- This part links two neighbouring tubes of a condenser, so that the refrigerant leaves one and enters the next.
- Both tubes end in the same upright plane, which is the datum. Their axes are 25 mm apart, one above the other.
- Each mouth is a copper socket with a bore of 6.5 mm, 6 mm deep.
- A flat cabinet panel stands 22 mm in front of the mouths. The part must not touch it when the fan shakes the condenser.
- It carries R134a at up to 18 bar, hot when the unit runs and at room temperature when it stands. The joints are never opened again.
- Each unit has two, so 4,000 are needed a year.

The link has to turn the flow round within 22 mm and stay tight at 18 bar. It is a U bent from copper tube of 6.35 × 0.8 mm, the same metal as the sockets, and is brazed into them.

- **Fit:** 6.35 mm in a 6.5 mm bore leaves 0.075 mm a side, a gap that draws the braze in.
- **Radius:** 12.5 mm, half the spacing, makes one plain half circle and is about two tube diameters.
- **Legs:** each has 9.5 mm of straight. Of this, 6 mm fills the socket and 3.5 mm keeps the bend, where the tube is no longer quite round, out of the joint.
- **Room:** the crown ends 19.2 mm from the mouths, 2.8 mm short of the panel.
- **Strength:** the outer wall thins to about 0.64 mm in the bend. The hoop stress is 1.8 × 4.75 / (2 × 0.64) = 6.7 MPa.

The model, in build123d:

```python
"""Return bend. The mouths' plane is x = -66, the crown points to -x, and the lower tube's axis is the x axis."""

from math import radians, tan
from build123d import *

SMALL_TUBE = 6.35
TUBE_WALL = 0.8
TUBE_R = 12.5
LAP = 6
HAIRPIN_X, BEND_X = 66, 82  # from the origin towards -x: the mouths, and the crown's centre line
Z = Vector(0, 0, 1)
SOCKET_X = LAP - HAIRPIN_X
COPPER = (TUBE_R, SMALL_TUBE, TUBE_WALL)
RETURN_BEND = ([(SOCKET_X, 0, 0), (-BEND_X, 0, 0), (-BEND_X, 0, 2 * TUBE_R), (SOCKET_X, 0, 2 * TUBE_R)], *COPPER)


def at(point, way=Z, x_dir=None):
    """A place whose z points along way."""
    return Plane(origin=point, x_dir=x_dir, z_dir=way).location


def route(corners, r):
    """Straights through the corners, joined by bends."""
    corners = [Vector(p) for p in corners]
    here = corners[0]
    with BuildLine() as path:
        for a, b, c in zip(corners, corners[1:], corners[2:]):
            u, v = (b - a).normalized(), (c - b).normalized()
            back = r * tan(radians(u.get_angle(v)) / 2)
            if (b - u * back - here).length > 0.001:
                Line(here, b - u * back)
            here = b + v * back
            TangentArc(b - u * back, here, tangent=u)
        Line(here, corners[-1])
    return path.wire()


def tube(corners, r, d, wall):
    with BuildPart() as bent:
        with BuildSketch(at(corners[0], Vector(corners[1]) - Vector(corners[0]))):
            Circle(d / 2)
            if wall:
                Circle(d / 2 - wall, mode=Mode.SUBTRACT)
        sweep(path=route(corners, r))
    return bent.part


result = tube(*RETURN_BEND)
```
